We need a cover for the motor pod of a small pipe crawler, to keep grit and puddle water out. It must come off for service.

The left and right pods are the same piece, turned half round, and open toward the crawler's middle. Measure from the lower front corner of the left one's opening, in the plane of its edge. The opening's outline is 138 × 53 mm. The edge is a 1 mm skirt. Inside it, 1 mm deeper, a 2 mm wide rim carries foam 1.5 mm thick, which should be squeezed to 1 mm. Six M2.5 threads lie at the rim's level, 3.8, 87 and 134.2 mm along and 3.8 and 49.2 mm up. Round each thread the rim widens to a boss of 4.6 mm radius, and the foam passes on the screw's inner side. In both upper corners it widens to a solid block, 13 mm along and 22.5 mm down, round a socket for the pod's pivot key.

Motor boards and plugs stand up to 3.3 mm out of the opening, near the middle of its length and 5.8 mm inside its outline at the nearest. Clear them by 1 mm.

The pod leans 20° with the cover's side downward. The opening's lower edge is then 2.4 mm above a flat floor, and nothing of yours may come closer to it than 2 mm. We build 20 a year.

The depth adds up from the inside: 3.3 mm for the motor boards, 1.2 mm of air and a 2 mm floor make 6.5 mm.

A square lower edge of that depth would drop 6.5 × sin 20° = 2.2 mm, nearly all of the 2.4 mm to the floor. So both long edges are bevelled back to a 0.8 mm land, which leaves about 2.2 mm.

Round each screw a collar 5.2 mm across and 1 mm high enters the pod. It bears on the rim's level, so tightening can't squeeze the foam below 1 mm. It also passes the skirt by 0.2 mm, and so locates the lid.

The screw heads sink into 5.6 mm counterbores, with 3 mm of plastic under them, collar included. The bevels cut these open toward the long edges, where a pan head 5 mm across and 2.1 mm high stands up to 1 mm out, still over 2.2 mm above the floor. The pocket leaves material round each screw.

I print it in PETG on its outer face, collars up, with support only in the counterbores.

CAD program (FreeCAD, mm):

```python
"""Pod lid. +x points into the pod, +y to the left pod's rear, +z up; the brief's corner lies at x = -10, y = -69, z = -41."""

import FreeCAD as App
import Part
from FreeCAD import Vector

CLEAR = {2: 2.4, 2.5: 2.9, 3: 3.4, 4: 4.5}  # clearance holes
KEY_H = 6
KEY_DROP = 5
KEY_GRIP = 10
POD_W, POD_BOTTOM, LID_T, LID_BEVEL = 33, -41, 6.5, 4.5
POD_L = 138
POD_TOP = 12
POD_WALL = 2
POD_SEAM = LID_T - POD_W / 2
SOCKET_BLOCK = (KEY_GRIP + 3, POD_TOP + KEY_DROP + KEY_H / 2 + 2.5)  # length and height
LID_SEAT, LID_BOSS_D, LID_COLLAR_D, LID_SCREW_IN, LID_MIDDLE_Y = 2, 9.2, 5.2, 3.8, 18
SKIRT_W, GASKET_W = 1, 2  # the pod's skirt shuts the gasket in
GASKET_GAP = 1
RIM_W = SKIRT_W + GASKET_W
LID_LAND = 0.8  # the bevels end in a land instead of a knife edge
LID_SCREWS = [(y, z) for y in (LID_SCREW_IN - POD_L / 2, LID_MIDDLE_Y, POD_L / 2 - LID_SCREW_IN)
              for z in (POD_BOTTOM + LID_SCREW_IN, POD_TOP - LID_SCREW_IN)]
X = Vector(1, 0, 0)


def pod_side(x, inset):
    """The pod's outline from the side, drawn in by inset, as a block LID_T thick from x."""
    return Part.makeBox(LID_T, POD_L - 2 * inset, POD_TOP - POD_BOTTOM - 2 * inset,
                        Vector(x, inset - POD_L / 2, POD_BOTTOM + inset))


def rounded_block(x, y, z, half_l, half_h, radius):
    """A block LID_T thick from x, centred on y and z, with its edges along x rounded."""
    block = Part.makeBox(LID_T, 2 * half_l, 2 * half_h, Vector(x, y - half_l, z - half_h))
    return block.makeFillet(radius, [e for e in block.Edges if e.BoundBox.XLength > LID_T / 2])


def screw_boss(x, y, z, radius):
    """A boss round a screw, LID_T thick from x, that runs out to the pod's top or bottom."""
    end, tip = (POD_TOP, z - radius) if z > 0 else (POD_BOTTOM, z + radius)
    a, b = Vector(x, y - radius, end), Vector(x, y - radius, z)
    c, d = Vector(x, y + radius, z), Vector(x, y + radius, end)
    outline = Part.Wire([
        Part.LineSegment(a, b).toShape(),
        Part.Arc(b, Vector(x, y, tip), c).toShape(),
        Part.LineSegment(c, d).toShape(),
        Part.LineSegment(d, a).toShape(),
    ])
    return Part.Face(outline).extrude(X * LID_T)


def pod_room(x, wall, inset=0):
    """What lies inside the wall, less the screw bosses and a solid block round each key socket, drawn in by inset."""
    # The blocks in the corners take in the bosses there
    solids = [screw_boss(x, y, z, LID_BOSS_D / 2 + inset) for y, z in LID_SCREWS if y == LID_MIDDLE_Y]
    corner = LID_SCREW_IN + inset + LID_BOSS_D / 2
    for y in (-POD_L / 2, POD_L / 2):
        solids.append(rounded_block(x, y, POD_BOTTOM, corner, corner, LID_BOSS_D / 2 + inset))
        solids.append(rounded_block(x, y, POD_TOP, *(size + inset for size in SOCKET_BLOCK), 2 + inset))
    room = pod_side(x, wall + inset)
    for solid in solids:
        room = room.cut(solid)
    return room


outer = -POD_W / 2
hollow = pod_room(outer + LID_T / 2, RIM_W, 0.3)
floor = pod_room(outer + POD_WALL, RIM_W, 1.75)

profile = [(POD_SEAM, POD_BOTTOM), (POD_SEAM, POD_TOP), (POD_SEAM - LID_LAND, POD_TOP), (outer, POD_TOP - LID_BEVEL),
           (outer, POD_BOTTOM + LID_BEVEL), (POD_SEAM - LID_LAND, POD_BOTTOM)]
points = [Vector(x, -POD_L / 2, z) for x, z in profile]
lid = Part.Face(Part.makePolygon(points + points[:1])).extrude(Vector(0, POD_L, 0))

# Collars that locate it inside the pod's skirt and bear the screws, and room for the motors' boards, plugs and leads
lid = lid.multiFuse([Part.makeCylinder(LID_COLLAR_D / 2, GASKET_GAP, Vector(POD_SEAM, y, z), X)
                     for y, z in LID_SCREWS]).removeSplitter()
lid = lid.cut(hollow).cut(floor)

for y, z in LID_SCREWS:
    lid = lid.cut(Part.makeCylinder(2.8, LID_T - LID_SEAT, Vector(outer, y, z), X))
    lid = lid.cut(Part.makeCylinder(CLEAR[2.5] / 2, LID_T + GASKET_GAP + 2, Vector(outer - 1, y, z), X))

result = lid.removeSplitter()
Part.show(result)
```
